The cover of a small camera in filtered air keeps interference and hands off its circuit boards while letting out 1.8 W of heat. With the centre of the roof's underside as origin, it rests on two metal posts at (±23, 0), 6 mm across flats, 35 mm tall and tapped M3, through which it must be grounded; the boards reach x = ±19 and y = ±19.6, and their tallest part ends at z = -6.4. Host cables leave at the front, 22 mm either side of centre, mounting washers begin at x = 30.5, a hand may push any side with 50 N, and 300 a year leave no money for a press tool.

An inverted U, laser-cut from 1 mm sheet and bent twice, needs no press tool. Its open front and back let air and cables through. 5052-H32 takes the 1 mm inside bend radius.

At 56.5 mm wide, each wall hangs 1.25 mm outside its post. In line with the post, the worst push is 21 mm down, where 50 N only just brings the wall's edge to it: 50 x 21 x 6 / (40 x 1²) = 158 MPa, against about 195 MPa yield. The free corners and the screw seats, where the sheet may yield locally, remain to be tested. The 40 mm depth covers the boards, and the walls end 1.5 mm above the mounting plate.

Half-round notches, 8 mm across, take the cables and stay 0.25 mm clear of the bends. The rear pair mirrors the front, so the cover fits either way round.

The two 3.4 mm screw holes are drilled after bending. Their seats are masked from anodising, so the screws ground the cover.

The part in OpenSCAD (millimetres):

```openscad
// Shield. The roof's underside is z = 0.

$fn = 96;

POST_X = 23;
POSTS = [[-POST_X, 0], [POST_X, 0]];
SHIELD_L = 56.5;
SHIELD_W = 40;
SHIELD_H = 34.5;
SHIELD_T = 1;  // a wall that is pushed in stops on its standoff
BEND_R = SHIELD_T;  // the tightest bend in this sheet
SHIELD_HOLE_D = 3.4;
CABLE_NOTCH_D = 8;
CABLE_NOTCH_X = 22;  // the rear notches mirror the front ones
eps = 0.01;

// A rectangle that hangs from y = 0, with its top corners rounded
module hanging(l, h, r) {
    hull() {
        for (x = [-1, 1])
            translate([x * (l / 2 - r), -r])
                circle(r);
        translate([-l / 2, -h])
            square([l, h - r]);
    }
}

module section() {
    difference() {
        translate([0, SHIELD_T])
            hanging(SHIELD_L, SHIELD_H, BEND_R + SHIELD_T);
        hanging(SHIELD_L - 2 * SHIELD_T, SHIELD_H, BEND_R);
    }
}

module roof_hole(d) {
    translate([0, 0, -eps])
        cylinder(d = d, h = SHIELD_T + 2 * eps);
}

module shield() {
    difference() {
        rotate([90, 0, 0])
            linear_extrude(SHIELD_W, center = true)
                section();
        for (p = POSTS)
            translate(p)
                roof_hole(SHIELD_HOLE_D);
        for (x = [-1, 1], y = [-1, 1])
            translate([x * CABLE_NOTCH_X, y * SHIELD_W / 2])
                roof_hole(CABLE_NOTCH_D);
    }
}

shield();
```
